- Soft ring that keeps splash water (IP54) out of the gap between a robot's head and its turning tool flange.
- It stays with the head, on a spigot 60 mm in diameter, against a flat face.
- The flange has a recess of 65.6 mm diameter round the spigot. Its floor lies 1.9 mm from that flat face.
- A PTFE ring 0.5 mm thick lies on the floor and does the sliding; this part presses it down.
- The flange turns without end, at up to 270°/s.
- Pressing force: 40 N at most, to keep friction low.
- 150 a year.

The PTFE ring leaves 1.4 mm of height. A foam ring 2 mm thick is squeezed by 30% there, which follows small errors in the gap and still presses lightly. Its face measures π/4 × (65² − 60²) = 491 mm², so 40 N allows 0.08 MPa. The foam has to be that soft at this squeeze; solid rubber would press far harder.

The bore of 60 mm sits on the spigot without play. A width of 2.5 mm leaves 0.3 mm to the recess's wall, so the foam doesn't rub where the flange turns.

It is a flat ring, so it is laser-cut from sheet and needs no tool.

The model, in build123d:

```python
"""Flange seal."""

import math
from build123d import *

LIGHT_SEAL = 60
FOAM_T = 2
BOARD_T = 1.6
STANDOFF = 6


def circle(diameter, count, first=0):
    return [(diameter / 2 * math.cos(a), diameter / 2 * math.sin(a)) for a in (math.radians(first + 360 * k / count) for k in range(count))]


class Rear:
    """What sits behind a motor: rotor bearings, brake, encoders and drive board."""

    def __init__(self, name, **sizes):
        self.__dict__.update(sizes, name=name)
        self.shaft_end, self.shaft_bore, self.hub_seat = self.journal - 2, self.tube + 0.6, self.tube + 2.4
        self.shaft_top, self.across_flats = HUB_TOP - self.seal[1] - 0.8, self.shaft_end - 2 * self.flat
        self.lead_turn = self.board_d / 2 - self.wire / 2  # the motor's leads rise past the board's flat, within its circle
        self.brake_holes, self.board_holes = circle(self.brake_circle, 3), circle(self.brake_circle, 4, 45)


HUB_TOP = 2.6
SMALL = Rear("small", tube=14, journal=20, ball_d=27, ball_w=4, wave=1.2, flat=0.6, clip=(17, 1.2, 3.9, 2.4), brake_d=46, brake_h=10.5,
             brake_circle=40, brake_screw=(2.5, 12), brake_notch=18.5, disc_d=34, seal=(20, 3), fast_ring=(26, 33), slow_ring=24.5, board_d=53,
             board_hole=16, board_flat=23.2, motor_ways=8, motor_r=19.5, socket_r=23.5, wire=1.4, strap=(9, 12.5))
SOCKETS = {"link": 0, "motor": 90, "bore": 180}  # round a drive board


class Module:
    """A joint module, named by its gear's size. z runs from the output face to the drive board."""

    def __init__(self, size, rear, **sizes):
        self.__dict__.update(sizes, size=size, rear=rear)
        self.body_d, self.flange_t, self.lip = self.gear_d + 5, 4.5, 1.2
        self.mount_circle = self.body_d + self.mount_screw[0] + 4
        self.flange_d = self.mount_circle + 2 * self.mount_screw[0] + 2 * (self.mount_screw[0] == 3)
        self.out_d, self.pilot_d = self.out_circle + 2 * self.out_thread + 1, rear.tube + 3
        self.main_top = self.out_t + self.main_w
        self.cup_z = self.main_top + 1
        self.spline_z = self.cup_z + self.cup_l
        self.plate_z = self.spline_z + self.spline_w
        self.gear_seat, self.gear_pocket = self.plate_z + self.plate_t - self.gear_screw[0], 2 * self.gear_screw[0]  # for the gear screws' heads
        self.open_pockets = self.gear_circle + self.gear_pocket >= self.gear_d
        self.split = self.mount - 6  # between the flanges of gear housing and motor housing
        self.front_ball = self.plate_z + max(self.lip, self.plate_t - rear.ball_w)
        self.stack_z = self.plate_z + self.plate_t + self.lip + self.coil
        self.stack_top = self.stack_z + self.stack
        self.rear_ball = self.stack_top + 2.7
        self.wall_z = self.stack_top + self.coil + self.lip
        self.back = self.rear_ball + rear.ball_w + rear.wave + self.lip
        self.brake_top = self.back + rear.brake_h
        self.board_z = self.brake_top + STANDOFF
        self.board_top = self.board_z + BOARD_T
        self.gear_holes, self.cup_holes = circle(self.gear_circle, self.gear_count), circle(self.cup_circle, self.cup_count, self.cup_first)
        self.out_holes, self.out_pin = circle(self.out_circle, self.out_count, 180 / self.out_count), circle(self.out_circle, 1, 180)
        self.mount_holes = circle(self.mount_circle, self.mount_count, 180 / self.mount_count)
        self.join_holes = circle(self.mount_circle, self.mount_count // 2, 360 / self.mount_count)
        self.mount_pin, self.lead_hole = circle(self.mount_circle, 1, 720 / self.mount_count), circle(2 * self.lead_r, 1, SOCKETS["motor"])


M14 = Module(14, SMALL, gear_d=50, teeth_d=35.56, spline_w=6, cup_l=18.5, boss_d=23, boss_t=3, gear_circle=44, gear_count=6, gear_screw=(3, 35),
             cup_circle=18.6, cup_count=12, cup_first=15, cup_screw=(2, 8), out_t=3.5, out_circle=24, out_count=6, out_thread=3, main_w=9,
             roller_circle=34, roller=3.2, plate_t=5.5, stack=8, coil=4, gap_d=35, magnet_bore=26, rim=1.6, lead_r=21.3, mount=46, mount_count=6,
             mount_screw=(3, 16), ring_t=6.5, seal_w=2.5, motor_nm=0.25, brake="small", brake_nm=0.3, rated=11, peak=28, gear_nm=(7.8, 11))


def broken(corners):
    """A turned outline's points (d, z); a third number chamfers that corner."""
    points = []
    for k, (d, z, *size) in enumerate(corners):
        for near in (corners[k - 1], corners[(k + 1) % len(corners)]) if size else ():
            share = size[0] / math.hypot((near[0] - d) / 2, near[1] - z)
            points.append((d + (near[0] - d) * share, z + (near[1] - z) * share))
        points += [] if size else [(d, z)]
    return points


def half_section(corners):
    with BuildSketch(Plane.XZ) as sketch:
        Polygon(*[(d / 2, z) for d, z in broken(corners)], align=None)
    return sketch.sketch


def band(bore, outside, low, high, edge=0):
    """The outline of a plain ring."""
    return [(d, z, edge) if edge and d else (d, z) for d, z in ((bore, low), (outside, low), (outside, high), (bore, high))]


def turned(corners):
    with BuildPart() as part:
        revolve(half_section(corners), Axis.Z)
    return part.part


def make_seal_ring(bore, width):
    """Drawn at its free thickness; z = 0 is the side on the PTFE ring."""
    return turned(band(bore, bore + 2 * width, 0, FOAM_T))


FLANGE_SEAL = (LIGHT_SEAL, M14.seal_w)

result = make_seal_ring(*FLANGE_SEAL)
```
